A robot arm needs a small cushion where two of its joints reach their end stops. The same piece serves both places, two at each, so 1,200 are needed a year.

- At the base it sits on the side of a steel block, on a flat face 30 mm long and 29 mm high. A lug 16 mm high strikes it, overlapping it by about 8 mm lengthwise.
- At the wrist it sits on the flank of a cast rib, a flat only 13 mm long and over 50 mm wide. A round nose of 59 mm diameter strikes it.
- At the end of normal travel the oncoming face is still 10 mm from the block and 8 mm from the rib. The cushion must not be touched then.
- A runaway base drive can push with 5 kN. The metal behind takes that; the cushion only softens the first knock.
- Coolant, oil and chips reach it.
- The owner's fitter must be able to replace it after a crash.

The rib decides the length: 12 mm on a 13 mm flank. The width of 18 mm covers the full 16 mm height of the lug with 2 mm to spare.

Thickness is a balance between cushion and free travel. At 6 mm the wrist still has 2 mm of air at the end of its normal travel and the base 4 mm.

NBR stands oil and coolant. The pad can't survive a real crash: 5 kN on the 8 × 16 mm that the lug covers is 39 MPa, which crushes it flat. It is therefore a wear piece, kept as plain as possible: a rectangle cut from 6 mm sheet by laser, with no tool to pay for. Both faces are flat and alike, so it can be bonded either way round. The corners have a 2 mm radius so that they don't start to peel.

The part in FreeCAD (millimetres):

```python
"""Stop pad."""

import FreeCAD as App
import Part
from FreeCAD import Vector

STOP_PAD = (12, 18, 6)

dx, dy, height = STOP_PAD
pad = Part.makeBox(dx, dy, height, Vector(-dx / 2, -dy / 2, 0))
upright = [
    e for e in pad.Edges
    if abs(e.BoundBox.ZLength - height) < 1e-4
]
pad = pad.makeFillet(2, upright)

result = pad
Part.show(result)
```
